- Holds a wet cloth under a robot's tail; pulls off by hand. 200,000 a year.
- Datum: floor under the body's centre; x to the rear, z up.
- Cloth: 2 thick, 214 wide, from x = 87 to radius 163.5.
- Its front hem, 1 mm tape, is a pocket open to the rear: inside z 3 to 5.4, from x = 76.6. The lower layer runs back to x = 95, the upper one to x = 86.
- Hook-and-loop pairs, 50 (along x) x 20 x 1.2, on the cloth at (121, ±55).
- Robot's underside: z = 9 out to radius 120, then rising to a rim at z = 18, radius 141.5 to 148.
- Magnets 6 x 3, flush in it at (110, ±24), (98, ±52); matching ones are supplied.
- Wells, 7.5 bore, 40 deep to the screw heads in them, at (92, ±70).
- Cloth load up to 5 N upward, 4 N of drag.
- Stay within radius 185, y ±125.

The cloth should wipe evenly, so the carrier is a rigid plate that lies on it: moulded ABS, 3.2 mm thick, 218 mm wide, with its rear edge at radius 166.5. A rim, 1.5 mm thick at the rear and 0.9 mm along the sides, and 1.5 mm ribs rise to about the robot's floor and stiffen it.

Hem and tapes would make hard ridges under the plate. I sink both by 1.2 mm, so that the plate itself presses on the cloth. The front edge becomes a 2 mm tongue that slips into the hem's pocket.

Four bosses hold magnets against those in the robot. Magnets resist a straight pull but slide easily, so two 7 mm pegs enter the wells by 6 mm and take the drag, 2 N each.

The cloth also pushes up behind the magnets, which would tip the plate off them. Two posts at (137.5, ±45) reach up to the rim at z = 18 and bear there. Pegs and posts are hollow, which avoids sink marks on the face that presses the cloth.

The part in build123d (millimetres):

```python
"""Mop carrier."""

import math
from build123d import *

RIB = 1.5
DRAFT = 1.0
SIDES = (-1, 1)  # left, right
FLOOR_Z = 9
RING_Z = 18
TOWERS = [(x, s * y) for x, y in ((-60, 78), (14, 140), (92, 70)) for s in SIDES]  # the rear pair under the mop
TOWER_D = 7.5
MOP_X = 75.6
MOP_Y = 109
MOP_R = 166.5
MOP_CORNER = 22
HEM_X = 87
CLOTH_T = 2
CARRIER_Z, TONGUE_X, TAPES, TAPE = (CLOTH_T, 5.2), HEM_X + 8.3, [(121, s * 55) for s in SIDES], (50, 20, 0.6)
MOP_MAGNETS, MOP_RESTS = [(x, s * y) for x, y in ((110, 24), (98, 52)) for s in SIDES], [(137.5, s * 45) for s in SIDES]


def outline(corners):
    """A sketch through corners (x, y) or (x, y, radius)."""
    area = sum(a[0] * b[1] - b[0] * a[1] for a, b in zip(corners, corners[1:] + corners[:1]))
    face = Face(Wire.make_polygon([c[:2] for c in (corners if area > 0 else corners[::-1])]))
    return rounded(face, [c for c in corners if len(c) > 2 and c[2]])


def rounded(sketch, corners):
    face = sketch.faces()[0]
    for x, y, r in corners:
        face = face.fillet_2d(r, [min(face.vertices(), key=lambda v: math.hypot(v.X - x, v.Y - y))])
    return face


def rect(x0, x1, y0, y1, r=0):
    return outline([(x0, y0, r), (x1, y0, r), (x1, y1, r), (x0, y1, r)])


def centred(at, length, width, r=0):
    return rect(at[0] - length / 2, at[0] + length / 2, at[1] - width / 2, at[1] + width / 2, r)


def disc(at, d):
    return Face(Wire.make_circle(d / 2, Plane((at[0], at[1], 0))))


def prisms(sketches, z0, z1, draft=DRAFT, true_at=None):
    """Extrusions from z0 to z1 that narrow toward z1 by the draft; they have the sketch's size at z0 or true_at."""
    solids = []
    for face in [f for s in (sketches if isinstance(sketches, list) else [sketches]) for f in s.faces()]:
        solid = Solid.extrude(Pos(0, 0, z0) * face, (0, 0, z1 - z0))
        if draft:
            neutral = Plane((0, 0, z0 if true_at is None else true_at), z_dir=(0, 0, z1 - z0))
            solid = solid.draft([f for f in solid.faces() if abs(f.normal_at().Z) < 1e-6], neutral, draft)
        solids.append(solid)
    return solids


def pad(sketches, z0, z1, draft=DRAFT):
    add(prisms(sketches, z0, z1, draft))


def pocket(sketches, z0, z1, draft=DRAFT):
    add(prisms(sketches, z0, z1, draft), mode=Mode.SUBTRACT)


def cones(places, d, z0, z1, draft=DRAFT, true_at=None):
    return prisms([disc(at, d) for at in places], z0, z1, draft, true_at)


def cut(*features):
    add([solid for feature in features for solid in feature], mode=Mode.SUBTRACT)


def bosses(places, d, z0, z1, draft=DRAFT):
    add(cones(places, d, z0, z1, draft))


def holes(places, d, z0, z1, draft=0):
    cut(cones(places, d, z0, z1, draft))


def carrier_plan(inset=0, front=MOP_X + 2.1):
    plan = disc((0, 0), 2 * (MOP_R - inset)) & rect(front, 200, 0.6 * inset - MOP_Y, MOP_Y - 0.6 * inset)
    return rounded(plan, [(126, s * MOP_Y, MOP_CORNER - inset) for s in SIDES] + [(front, s * MOP_Y, 1) for s in SIDES])


z0, z1 = CARRIER_Z
length, width, t = TAPE
with BuildPart() as carrier:
    pad(carrier_plan(), z0, z1)
    # the tongue for the hem and the beds of the tapes are sunk, so that the plate itself presses on the cloth
    pocket(rect(MOP_X, TONGUE_X, -120, 120) + [centred(at, length + 2, width + 0.8) for at in TAPES], z0, z0 + 2 * t)
    rim = (carrier_plan(0.6, HEM_X - 9) - carrier_plan(0.6 + RIB, HEM_X - 10)) & rect(HEM_X, 200, -120, 120)
    pad(rim, z1, FLOOR_Z)
    pad([rect(HEM_X + 0.5, HEM_X + 0.5 + RIB, 0.8 - MOP_Y, MOP_Y - 0.8)] + [rect(HEM_X + 1, math.sqrt((MOP_R - 1.4) ** 2 - y * y), y - RIB / 2, y + RIB / 2) for y in (-84, -45, 0, 45, 84)], z1, FLOOR_Z - 0.1)
    bosses(TOWERS[4:], TOWER_D - 0.5, z1, FLOOR_Z + 6, 0.7)  # pegs that enter the rear screw wells
    holes(TOWERS[4:], 4, FLOOR_Z + 6, z1, 0.7)
    bosses(MOP_RESTS, 6.4, z1, RING_Z)  # posts that bear on the chassis's rim behind the magnets
    holes(MOP_RESTS, 3.4, RING_Z, z1, 0.7)
    bosses(MOP_MAGNETS, 9.4, z1, FLOOR_Z)
    holes(MOP_MAGNETS, 6.15, FLOOR_Z, FLOOR_Z - 3)

result = carrier.part
```
